- Seals the screw lid of a waste-liquid bottle under vacuum.
- Datum: the ledge inside the lid, z = 0, facing down.
- Lid: a groove at the ledge, 81.6 across and 1.5 high, behind an 80 mm bore. A lip of 69.2 outside diameter hangs 1.4 down from the ledge.
- Bottle rim: flat, faced, 69 inside and 78 outside. It stands at z = -2.5 with the lid closed.
- The seal must stay in the lid when it is unscrewed, and go in by hand.
- The lid turns on the rim as it closes, so the closing force should be low.
- Vacuum to 1 bar, pulling inward.
- Waste liquid, ethanol, and repeated steam at 121 °C.
- Quantity: 3,000 a year.

Repeated steam and a light closing force call for soft silicone, 40 Shore A, compression moulded.

A flat washer would press on the whole 4.5 mm rim, π × 73.5 × 4.5 = 1,040 mm², and make the lid hard to turn. So the seal is a thin ring with a bead that touches the middle of the rim, at 73.5 mm diameter. The bead is 1.5 mm high, 1.8 wide at its root and 0.6 at its rounded crest. With the 1.5 mm back, the seal is 3 mm thick in a 2.5 mm gap: squeezed by 0.5 mm, or 17%.

The back is 81.6 mm across and snaps behind the 80 mm bore, so it stays in the lid. Its inner edge, 69.4 mm, lies round the lid's lip, which stops vacuum from drawing the ring inward. The mould parts at the back, so no flash falls on the bead.

The part in build123d (millimetres):

```python
"""Cap seal."""

from build123d import *

BOTTLE_WALL = 4.5
NECK_D = 78
SEAL_D = 81.6
SEAL_T = 1.5
SEAL_BORE = 69.4
SEAL_BEAD = 1.5


def turned(*points, mode=Mode.ADD):
    """Revolves the outline (radius, height) about Z; a third number rounds that corner."""
    with BuildSketch(Plane.XZ) as outline:
        Polygon(*[p[:2] for p in points], align=None)
        for p in points:
            if len(p) > 2:
                fillet(outline.vertices().sort_by_distance((p[0], p[1], 0))[0], p[2])
    return revolve(outline.sketch, Axis.Z, mode=mode)


with BuildPart() as seal:                               # 40 Shore A; z = 0 is its back, which snaps into a groove in the cap
    rim, crest = (NECK_D - BOTTLE_WALL) / 2, -SEAL_T - SEAL_BEAD
    turned((SEAL_BORE / 2, 0), (SEAL_BORE / 2, -SEAL_T), (rim - 0.9, -SEAL_T), (rim - 0.3, crest, 0.3), (rim + 0.3, crest, 0.3), (rim + 0.9, -SEAL_T),
           (SEAL_D / 2, -SEAL_T), (SEAL_D / 2, 0))

result = seal.part
```
